In each boom of a drone, a rear lift motor interrupts two carbon tubes, and a mount must carry both the motor and the boom's bending past it. The datum is the middle of the motor's foot face. The tubes are eight-sided, 25 mm across flats inside, with their axis 9.5 mm above the datum. One ends 112 mm toward the wing, the other begins 62 mm aft. The foot is 46 mm across, with four M4 threads on a 32 mm circle and an 11.8 mm pilot; the 80 mm bell turns from 10 mm above it. Below the foot there is 4.5 mm of room. A controller, 26 × 40 × 12 mm, sits 72 mm toward the wing and 1.5 mm to starboard on two M3 screws, which stand 16 mm apart and 65 mm toward the wing. The cover over it seats 22 mm above the datum and takes two more M3 screws, 40 mm apart and 48 mm toward the wing. Cables pass through both tubes. Peak thrust is 95 N; the tail adds 38 N at 471 mm aft. Motor and controller need cooling. Sixty are wanted yearly.

The mount is a beam with a hole where the motor sits, so the beam goes round the foot. On each side of a 53 mm recess runs a rail 9.5 mm wide and 13 mm high, low enough to pass under the bell. The tail's 38 N × 471 mm over 535 mm³ gives about 33 MPa. The stress is highest where the tongue toward the wing begins, for there the thrust adds its share: 38 N × 583 mm + 95 N × 112 mm over about 795 mm³ gives 41 MPa. Both lie far below the yield of 6061-T6, which also spreads the heat.

It is milled from flat bar in two set-ups, with a third for the slanting pin holes; at 60 a year a casting would still need its seats machined. All pockets open upward.

A tongue 50 mm long enters each tube, 24.9 mm across flats, which leaves 0.05 mm a side for glue. Its facets hold the motor upright, and a 3 mm pin hole locks it. A 13 mm channel lets the cables through.

The floor is 4 mm thick. Four windows under the motor let cooling air in and water out, but only past the rim of its solid foot, which covers all but their outer 2 mm: about 110 mm² in all stays open. Whether that cools the motor must be measured in a full-length hover.

CAD program (FreeCAD, mm):

```python
"""Rear cradle. The origin lies on its underside, 4 mm below the middle of the motor's foot face; Y runs toward the wing, Z up."""

import math
import FreeCAD as App
import Part
from FreeCAD import Vector

SIDES = (1, -1)  # starboard (+X), port (-X)


def ring_of(d, count, start=0):
    return [(d / 2 * math.cos(math.radians(start + 360 * k / count)), d / 2 * math.sin(math.radians(start + 360 * k / count))) for k in range(count)]


def paired(spots):
    return [(side * x, y) for x, y in spots for side in SIDES]


BOOM_SIZE = 32
BOOM_BOTTOM = 275
BOOM_Z = BOOM_BOTTOM + BOOM_SIZE / 2
MOTOR_WELL = 84
MOTOR_PILOT = 12
LIFT_BOLTS = ring_of(32, 4, 45)
ESC_SPOT = (1.5, 72)
ESC_SCREWS = paired([(8, -7)])
BOOM_TUBE, BOOM_TUBE_WALL, BOOM_FACET, TONGUE_GAP = 28, 1.5, 7, 0.05
CRADLE_Z, CRADLE_FLOOR, CRADLE_BEAM, CRADLE_CORNER, CRADLE_EDGE = 277.5, 4, 13, 9, 1
CRADLE_AXIS, CRADLE_NECK = BOOM_Z - CRADLE_Z, BOOM_TUBE / 2 - BOOM_TUBE_WALL - TONGUE_GAP
CRADLE_TOP = CRADLE_AXIS + CRADLE_NECK
CRADLE_SHOULDERS, CRADLE_TONGUE, CRADLE_CHANNEL, FACET_CUTTER = (112, -62), 50, 13, 20
CRADLE_NOSE = [(CRADLE_NECK, CRADLE_SHOULDERS[0] + CRADLE_TONGUE), (CRADLE_NECK, CRADLE_SHOULDERS[0] - 3), (17.5, 92), (17.5, 70)]
REAR_CRADLE = [*CRADLE_NOSE, (36, 20), (36, -20), (CRADLE_NECK, CRADLE_SHOULDERS[1] + 3), (CRADLE_NECK, CRADLE_SHOULDERS[1] - CRADLE_TONGUE)]
FOOT_RECESS, CRADLE_BAY, CRADLE_VENT = 53, (15, 96, -44, 5.5), (9, 25, 14, 3.5)  # bay: half width, y at both ends, corner; vent: radius to radius, width, corner
TUBE_PIN, TUBE_PIN_AT, TUBE_PIN_FOOT = (3, 8), 15, 10.2
POD_COVER_SCREWS = paired([(20, 48)])
POD_COVER_TAP = 8


def block(x0, x1, y0, y1, z0, z1):
    return Part.makeBox(abs(x1 - x0), abs(y1 - y0), abs(z1 - z0), Vector(min(x0, x1), min(y0, y1), min(z0, z1)))


def post(x, y, z0, z1, d):
    return Part.makeCylinder(d / 2, z1 - z0, Vector(x, y, z0))


def rounded_face(corners, radii, z):
    """A level face on corners (x, y), each rounded to its own radius."""
    points = [Vector(x, y, z) for x, y in corners]
    arcs = []
    for i, (p, radius) in enumerate(zip(points, radii)):
        u = (points[i - 1] - p).normalize()
        v = (points[(i + 1) % len(points)] - p).normalize()
        angle = u.getAngle(v) / 2
        reach = radius / math.tan(angle)
        middle = (u + v).normalize() * (radius / math.sin(angle) - radius)
        arcs.append((p + u * reach, p + middle, p + v * reach))
    edges = []
    for i, arc in enumerate(arcs):
        edges.append(Part.LineSegment(arcs[i - 1][2], arc[0]).toShape())
        edges.append(Part.Arc(*arc).toShape())
    return Part.Face(Part.Wire(edges))


def prism(corners, z0, z1, radius):
    """An upright prism on corners (x, y), with rounded edges."""
    return rounded_face(corners, [radius] * len(corners), z0).extrude(Vector(0, 0, z1 - z0))


def oblong(x0, x1, y0, y1):
    return [(x0, y0), (x1, y0), (x1, y1), (x0, y1)]


def sided(shape, side):
    return shape if side > 0 else shape.mirror(Vector(0, 0, 0), Vector(1, 0, 0))


def facet(grow):
    return BOOM_FACET + grow * (2 - math.sqrt(2))


def tube_pin_hole(shoulder, play=0.0):
    """A dowel through the upper facet of a tube and of the cradle's tongue in it."""
    way = Vector(1, 0, 1).normalize()
    axis = Vector(0, shoulder + math.copysign(TUBE_PIN_AT, shoulder), CRADLE_AXIS)
    return Part.makeCylinder((TUBE_PIN[0] + play) / 2, 20, axis + way * (TUBE_PIN_FOOT - 4), way)


def cradle_outline(half):
    """The plan of a cradle; the corners of its tongues are rounded to lead in."""
    corners = [(-x, y) for x, y in half] + half[::-1]
    tips = [y + math.copysign(CRADLE_TONGUE, y) for y in CRADLE_SHOULDERS]
    return rounded_face(corners, [2 if round(y) in tips else CRADLE_CORNER for x, y in corners], 0)


def facet_cut(shoulder):
    """The upper facet on the +X side of a tongue, with the cutter's run-out."""
    reach, end = FACET_CUTTER / 2, shoulder + math.copysign(CRADLE_TONGUE + 1, shoulder)
    x, z = CRADLE_NECK + 1, CRADLE_TOP - facet(CRADLE_NECK - BOOM_TUBE / 2) - 1
    tip = Vector(x, shoulder, z)
    vee = Part.Face(Part.makePolygon([tip, Vector(x + reach + 1, shoulder, z + reach + 1), Vector(x - reach - 1, shoulder, z + reach + 1), tip]))
    return [vee.extrude(Vector(0, end - shoulder, 0)), Part.makeCone(0, reach + 1, reach + 1, tip)]


half = REAR_CRADLE
shoulders = CRADLE_SHOULDERS

(bay, bay_front, bay_back, corner), (vent_in, vent_out, vent_width, vent_corner) = CRADLE_BAY, CRADLE_VENT
over = Vector(0, 0, CRADLE_AXIS)
plan = cradle_outline(half)
piece = plan.extrude(Vector(0, 0, CRADLE_TOP))
piece = piece.makeChamfer(CRADLE_EDGE, [e for e in piece.Edges if e.CenterOfMass.z < 0.01])
for y in shoulders:
    piece = piece.cut([block(-20, 20, y, 3 * y, -1, CRADLE_AXIS - CRADLE_NECK),
                       block(-CRADLE_CHANNEL / 2, CRADLE_CHANNEL / 2, 0, 3 * y, CRADLE_FLOOR, 30)])
    for cut in facet_cut(y):
        piece = piece.cut([sided(s, side) for s in (cut, cut.mirror(over, Vector(0, 0, 1))) for side in SIDES])
    piece = piece.cut(tube_pin_hole(y, 0.1))
piece = piece.cut([post(0, 0, CRADLE_BEAM, 30, MOTOR_WELL), post(0, 0, CRADLE_FLOOR, 30, FOOT_RECESS),
                   prism(oblong(-bay, bay, bay_back, bay_front), CRADLE_FLOOR, 30, corner)])
piece = piece.removeSplitter()

holes = [post(0, 0, -1, CRADLE_FLOOR + 1, MOTOR_PILOT)]
holes += [post(x, y, -1, CRADLE_FLOOR + 1, 4.5) for x, y in LIFT_BOLTS]
holes += [post(ESC_SPOT[0] + x, ESC_SPOT[1] + y, -1, CRADLE_FLOOR + 1, 3) for x, y in ESC_SCREWS]
vent = prism(oblong(vent_in, vent_out, -vent_width / 2, vent_width / 2), -1, CRADLE_FLOOR + 1, vent_corner)
holes += [vent.rotated(Vector(0, 0, 0), Vector(0, 0, 1), 90 * k) for k in range(4)]
holes += [post(x, y, CRADLE_TOP - POD_COVER_TAP, 30, 3) for x, y in POD_COVER_SCREWS]

result = piece.cut(holes)
Part.show(result)
```
